This shaft carries one driven wheel of a robotic mower and turns it from a gearbox. Distances z count outward from the mower's centre line.

- Gearbox socket: 10 mm round with one flat 4 mm from the axis, from z = 100.5 to 111.5.
- Two 6901 bearings (12 × 24 × 6) at z = 116 to 122 and 140 to 146. A 12 × 1 DIN 471 ring lies inboard of the inner one.
- Lip seal for a 15 mm shaft at z = 147 to 152, pushed on from the wheel's end.
- Wheel hub: 10.06 mm bore with a flat 4.03 mm from the axis, from z = 157 to 171. An M5 × 12 screw with a 1.2 mm washer pulls it on.
- Torque 3.6 N m, peak 6. Radial load up to 118 N at z = 167.
- Wet grass and hosing.
- 200,000 a year.

Wet grass and a running seal call for stainless steel, and 303 machines freely. The shaft is turned from bar from both ends, then one flat is milled at each end.

The 12 mm journal ends at a 15 mm collar. The collar stops the outer bearing, carries the seal and gives the hub its shoulder at z = 157. Its outer edge is chamfered 1 mm deep and 2.7 mm long to lead the seal on. A lip seal for a 15 mm shaft wants an edge of 13 mm or less, which this gives; a chamfer of 0.3 × 0.8 mm would leave 14.4 mm, where the lip can catch and tear. The chamfer begins at z = 154.3, still clear of the seal, and leaves the hub a shoulder about 1.5 mm wide. A groove 11.5 mm across takes the ring.

Both ends measure 9.94 mm, with the flat at 3.97, so they slide into their sockets. The outer end stops at z = 170.5, 0.5 mm short of the hub's face, so the screw clamps the hub and not the shaft.

The weakest section is this end, with its M5 hole. Counting only the 7.9 mm ring inside the flat, 6 N m gives about 72 MPa in shear. Bending at the hub's shoulder is 118 N × 10 mm, or about 29 MPa on the same ring.

The part in FreeCAD (millimetres):

```python
"""Axle."""

import FreeCAD as App
import Part
from FreeCAD import Vector

WHEEL_Y = 171
GEAR_FACE = 110
AXLE_D = 12
BEARING_W = 6
BEARINGS_Y = (116, 140)
COLLAR_D = 15
HUB_Y = 157


def section_of(profile):
    """A half section (r, z) to revolve about z."""
    points = [Vector(r, 0, z) for r, z in profile]
    return Part.Face(Part.makePolygon(points + points[:1]))


AXLE_END_D, AXLE_FLAT, AXLE_ENDS = 10, 4, (GEAR_FACE - 9, WHEEL_Y - 0.5)
AXLE_GROOVE = (BEARINGS_Y[0] - 1.2, BEARINGS_Y[0] - 0.1, 11.5)  # for a DIN 471 ring
AXLE_SHOULDERS = (GEAR_FACE + 2.5, BEARINGS_Y[1] + BEARING_W, HUB_Y)
SEAL_LEAD = (1, 2.7)  # the chamfer that leads the lip seal onto the collar: depth and length
AXLE_PROFILE = [
    (AXLE_END_D / 2 - 0.5, AXLE_ENDS[0]),
    (AXLE_END_D / 2 - 0.03, AXLE_ENDS[0] + 0.5),
    (AXLE_END_D / 2 - 0.03, AXLE_SHOULDERS[0]),
    (AXLE_D / 2 - 0.4, AXLE_SHOULDERS[0]),
    (AXLE_D / 2, AXLE_SHOULDERS[0] + 0.4),
    (AXLE_D / 2, AXLE_GROOVE[0]),
    (AXLE_GROOVE[2] / 2, AXLE_GROOVE[0]),
    (AXLE_GROOVE[2] / 2, AXLE_GROOVE[1]),
    (AXLE_D / 2, AXLE_GROOVE[1]),
    (AXLE_D / 2, AXLE_SHOULDERS[1]),
    (COLLAR_D / 2 - 0.3, AXLE_SHOULDERS[1]),
    (COLLAR_D / 2, AXLE_SHOULDERS[1] + 0.8),
    (COLLAR_D / 2, HUB_Y - SEAL_LEAD[1]),
    (COLLAR_D / 2 - SEAL_LEAD[0], HUB_Y),
    (AXLE_END_D / 2 - 0.03, HUB_Y),
    (AXLE_END_D / 2 - 0.03, AXLE_ENDS[1] - 0.5),
    (AXLE_END_D / 2 - 0.5, AXLE_ENDS[1]),
]
AXLE_TAP = (5, 16)

section = section_of([(0, AXLE_ENDS[0]), *AXLE_PROFILE, (0, AXLE_ENDS[1])])
axle = section.revolve(Vector(0, 0, 0), Vector(0, 0, 1), 360)
for z0, z1 in ((AXLE_ENDS[0] - 1, AXLE_SHOULDERS[0]), (HUB_Y, AXLE_ENDS[1] + 1)):
    axle = axle.cut(Part.makeBox(4, 12, z1 - z0, Vector(AXLE_FLAT - 0.03, -6, z0)))
axle = axle.cut(Part.makeCylinder(AXLE_TAP[0] / 2, AXLE_TAP[1], Vector(0, 0, AXLE_ENDS[1] - AXLE_TAP[1])))

result = axle
Part.show(result)
```
